In the rear of an air cylinder a removable disc holds 6 bar, about 754 N, and carries an 18 mm buffer on its inner face that stops the piston; an M6 screw from outside holds the buffer, and fitters take the disc out to change it. The bore is 40 mm and widens over a 0.9 mm cone to 40.8 mm at a shoulder, behind which it is 42 mm; the bore circlip (42 x 1.75, in a groove 44.5 mm across) starts 1.2 mm behind that shoulder, and air enters the bore from 4 mm in front of it. Quantity: 1,500 a year.

The disc must seal, stay put in both directions and come out by hand. I turn it from 6061-T6 bar with a step. The plug is 39.9 across and 4 long, which just leaves the air inlet free. The rim, 41.8 by 1.2, fills the space between shoulder and circlip.

The step also protects the seal. An O-ring 37.5 x 1.5 stands about 40.6 across on its 37.6 groove, so it passes the 42 mm bore and the circlip's groove without touching, and the cone then presses it in. In the bore it is squeezed by a fifth.

The M6 screw needs a 6.6 hole, and air would leak out along it. A recess in the inner face, 10 across and 1.2 deep, holds a small O-ring 7 x 1.5 that the buffer presses flat. The disc is anodised.

The part in FreeCAD (millimetres):

```python
"""Base disc. Its inner face lies on z = 0."""

import FreeCAD as App
import Part
from FreeCAD import Vector

CLEAR = {2.2: 2.4, 2.5: 2.9, 3: 3.4, 5: 5.5, 6: 6.6}
EDGE = 0.3  # edge break and lead-in
BORE = 40
DISC_D = 42
DISC_T = 5.2
DISC_RIM, DISC_PLAY, DISC_GROOVE_AT, DISC_GROOVE, DISC_GROOVE_D = 1.2, 0.1, 0.7, 2.1, 37.6
DISC_M, DISC_SEAT_D, DISC_SEAT_DEPTH = 6, 10, 1.2


def turned(profile):
    """A solid of revolution about z from corners (diameter, z)."""
    points = [Vector(d / 2, 0, z) for d, z in profile]
    face = Part.Face(Part.makePolygon(points + points[:1]))
    return face.revolve(Vector(0, 0, 0), Vector(0, 0, 1), 360)


def groove(d, root_d, at, width):
    """The corners (diameter, z) of a groove in a turned profile."""
    return [(d, at), (root_d, at), (root_d, at + width), (d, at + width)]


plug, rim = BORE - DISC_PLAY, DISC_D - 2 * DISC_PLAY
disc = turned([(DISC_SEAT_D, 0), (plug - 2 * EDGE, 0), (plug, EDGE), *groove(plug, DISC_GROOVE_D, DISC_GROOVE_AT, DISC_GROOVE), (plug, DISC_T - DISC_RIM), (rim, DISC_T - DISC_RIM), (rim, DISC_T),
               (CLEAR[DISC_M], DISC_T), (CLEAR[DISC_M], DISC_SEAT_DEPTH), (DISC_SEAT_D, DISC_SEAT_DEPTH)])

result = disc
Part.show(result)
```
